Design the moving half of a drone arm's hinge. The outer arm swings 100 degrees clockwise, seen from above, for transport.

Datum: the arm's axis at the joint face; x outboard, z up.
- Fixed half: face 32 wide by 35 high at x = 0, with its edge at y 16 cut back 3 mm at 45 degrees. Vertical 6 mm pivot at y −26, in a fork open from z −9.5 to 9.8, whose floor at y −16 may serve as the folded stop.
- Lock: a slot from y 16 to 26, reaching in to x −15. A 20 degree taper screw enters it toward −y at x −7, z −5; it is 7.3 mm thick at y 24.5 and can advance 2.5 mm from there. It must pull the faces tight.
- Arm tube: 26 mm, ending at x 3, with a key hole on top at x 10.
- A 12 mm cable sheath passes through and slides during folding.

Thrust is 120 N upward at x 443. It lives outdoors among chemicals; 1,200 a year.

Accurate faces and bores in three directions call for milling, from 6061-T6.

The knuckle is 17 mm high. Its 8 mm bore takes two bronze bushes with 1 mm flanges, which fill 19 of the fork's 19.3 mm. A heel 11 to 16 mm beside the pivot lands on the fork's floor at 100 degrees.

The tongue is 7.5 mm thick and, when shut, clears the slot by at least 1 mm; as the arm swings, its rounded outer corner passes the slot's outer wall with 0.4 mm to spare. Its tapered seat lies 0.35 mm outboard of the screw's axis, so driving the screw pulls the tongue inboard and shuts the faces. Thrust makes 53 N m. If the lock alone held that, 22.5 mm below the face's top edge, it would pull 2.4 kN: about 18 MPa of direct tension beside the seat.

The tube goes 43 mm into a 26.1 mm bore with a slit pinch collar; windows in the neck let the collar close. The cable bore is 20 mm, and its mouth is rounded to 2 mm so that the sheath slides without chafing.

The model, in CadQuery:

```python
"""Folding hinge."""

import math
import cadquery as cq

CLEAR = {3: 3.4, 4: 4.5, 6: 6.6}  # clearance holes
LEAD_IN = 0.5
TUBE_BORE = 26.1
HINGE_BORE = 20
MOUTH_ROUND = 2
COLLAR_D, COLLAR_L, NECK_D = 33, 12, 31
EAR_T, EAR_REACH, EAR_SCREW = 12, 8, 4  # reach and screw, beyond the collar
CORNER_R = 3.5
SLIT, SLIT_SAW, SLIT_AT = 1.2, 50, (5.5, -20)
BLOCK_H = 35
HINGE_W = 32
FOLD_MOUTH, FOLD_BACK, FOLD_SEAT, FOLD_KEY = 46, 16, 3, 10
WINDOW_W, WINDOW_FROM_MOUTH = 11, 13
PIVOT_Y = -26
LUG_R = 6.5
KNUCKLE_H = 17
BUSH_D = 8
FOLD, HEEL, HEEL_T = 100, (11, 16), 4
TONGUE_H, TONGUE_Y, TONGUE_TIP, TONGUE_HEEL = 24, (17, 24.5), -13.5, 8
LOCK_X = -7
LOCK_Z = -5
CONE_ANGLE = 20
CONE_SEAT = 8
CONE_DRAW = 0.35
CONE_TAPER = 2 * math.tan(math.radians(CONE_ANGLE / 2))  # mm of diameter in a mm


def polar(r, angle):
    return r * math.cos(math.radians(angle)), r * math.sin(math.radians(angle))


def tangent(centre, r, point, side):
    """Where a line from the point touches the circle."""
    dx, dy = point[0] - centre[0], point[1] - centre[1]
    x, y = polar(r, math.degrees(math.atan2(dy, dx) + side * math.acos(r / math.hypot(dx, dy))))
    return centre[0] + x, centre[1] + y


def collar_section(mouth):
    """A ring's outside with a pinch ear along -y."""
    reach = COLLAR_D / 2 + EAR_REACH
    corner_y = -math.sqrt(COLLAR_D**2 - EAR_T**2) / 2
    plane = cq.Workplane("YZ", origin=(mouth - COLLAR_L, 0, 0))
    ear = plane.center(-reach / 2, 0).rect(reach, EAR_T).extrude(COLLAR_L)
    return (
        plane.circle(COLLAR_D / 2)
        .extrude(COLLAR_L)
        .union(ear)
        .edges("|X")
        .edges(cq.selectors.BoxSelector((mouth - COLLAR_L, corner_y - 0.5, -EAR_T), (mouth, corner_y + 0.5, EAR_T)))
        .fillet(CORNER_R)
    )


side, pivot = HINGE_W / 2, (0, PIVOT_Y)
floor = -side - PIVOT_Y
folded = cq.Location(cq.Vector(0, PIVOT_Y, 0), cq.Vector(0, 0, 1), FOLD)
heel = [
    (folded * cq.Location(cq.Vector(-x, y, 0))).toTuple()[0][:2]
    for x, y in ((HEEL[0], floor), (HEEL[1], floor), (HEEL[1], floor - HEEL_T))
]  # lies on the fork's floor when folded

# the corner between the block's face and the lug is rounded
round_y = math.sqrt((LUG_R + CORNER_R) ** 2 - CORNER_R**2)
share = LUG_R / (LUG_R + CORNER_R)
knuckle = (
    cq.Workplane("XY", origin=(0, 0, -KNUCKLE_H / 2))
    .moveTo(0, 0)
    .lineTo(0, PIVOT_Y + round_y)
    .tangentArcPoint((-CORNER_R * share, PIVOT_Y + round_y * share), relative=False)
    .tangentArcPoint(tangent(pivot, LUG_R, heel[0], -1), relative=False)
    .lineTo(*heel[0])
    .lineTo(*heel[1])
    .lineTo(*heel[2])
    .lineTo(FOLD_BACK, -side)
    .lineTo(FOLD_BACK, 0)
    .close()
    .extrude(KNUCKLE_H)
)

tongue = (
    cq.Workplane("XY", origin=(0, 0, -TONGUE_H / 2))
    .polyline(
        [
            (0, 0),
            (FOLD_BACK, 0),
            (FOLD_BACK, side),
            (TONGUE_HEEL, TONGUE_Y[1]),
            (TONGUE_TIP, TONGUE_Y[1]),
            (TONGUE_TIP, TONGUE_Y[0]),
            (0, TONGUE_Y[0]),
        ]
    )
    .close()
    .extrude(TONGUE_H)
    .edges("|Z")
    .edges(cq.selectors.BoxSelector((TONGUE_TIP - 1, TONGUE_Y[0] - 1, -1), (1, TONGUE_Y[1] + 1, 1)))
    .fillet(CORNER_R - 0.3)
)

# Neck, slit collar and bore for an arm tube along x
neck = cq.Workplane("YZ", origin=(FOLD_BACK, 0, 0)).circle(NECK_D / 2).extrude(FOLD_MOUTH - FOLD_BACK)

# A flat-bottomed bore with its lead-in
seat = (
    cq.Workplane("XY")
    .polyline(
        [
            (FOLD_MOUTH, 0),
            (FOLD_MOUTH, TUBE_BORE / 2 + LEAD_IN),
            (FOLD_MOUTH - LEAD_IN, TUBE_BORE / 2),
            (FOLD_SEAT, TUBE_BORE / 2),
            (FOLD_SEAT, 0),
        ]
    )
    .close()
    .revolve(360, (0, 0), (1, 0))
)
bore = cq.Workplane("YZ").circle(HINGE_BORE / 2).extrude(FOLD_MOUTH)

# The wires' sheath slides over the bore's rounded edge when the arm folds
hinge = (
    cq.Workplane("XY")
    .box(FOLD_BACK, HINGE_W, BLOCK_H, centered=(False, True, True))
    .union(knuckle)
    .union(tongue)
    .union(neck)
    .union(collar_section(FOLD_MOUTH))
    .cut(seat)
    .cut(bore)
    .edges(cq.selectors.BoxSelector((-1, -1, -1), (1, 1, 1)))
    .fillet(MOUTH_ROUND)
)

slit = (
    cq.Workplane("XY", origin=(0, 0, -SLIT / 2))
    .moveTo(FOLD_MOUTH + SLIT_AT[0], SLIT_AT[1])
    .circle(SLIT_SAW / 2)
    .extrude(SLIT)
)
pinch = cq.Workplane("XY", origin=(FOLD_MOUTH - COLLAR_L / 2, -COLLAR_D / 2 - EAR_SCREW, 0))
hinge = (
    hinge.cut(slit)
    .cut(pinch.circle(CLEAR[3] / 2).extrude(EAR_T / 2))
    .cut(pinch.circle(3 / 2).extrude(-EAR_T / 2))
)

# Lightens the neck and lets the collar close
window_from, window_to = FOLD_BACK + 1, FOLD_MOUTH - WINDOW_FROM_MOUTH
window = (
    cq.Workplane("XZ", origin=(0, NECK_D / 2 + 0.5, 0))
    .center((window_from + window_to) / 2, 0)
    .slot2D(window_to - window_from, WINDOW_W)
    .extrude(NECK_D + 1)
)

bush = cq.Workplane("XY", origin=(0, PIVOT_Y, -KNUCKLE_H / 2)).circle(BUSH_D / 2).extrude(KNUCKLE_H)
key = cq.Workplane("XY", origin=(FOLD_KEY, 0, 0)).circle(3 / 2).extrude(BLOCK_H / 2)

deep = TONGUE_Y[1] - TONGUE_Y[0]
lock = cq.Solid.makeCone(
    CONE_SEAT / 2,
    (CONE_SEAT - deep * CONE_TAPER) / 2,
    deep,
    cq.Vector(LOCK_X + CONE_DRAW, TONGUE_Y[1], LOCK_Z),
    cq.Vector(0, -1, 0),
)

result = hinge.cut(window).cut(bush).cut(key).cut(cq.Workplane(obj=lock))
```
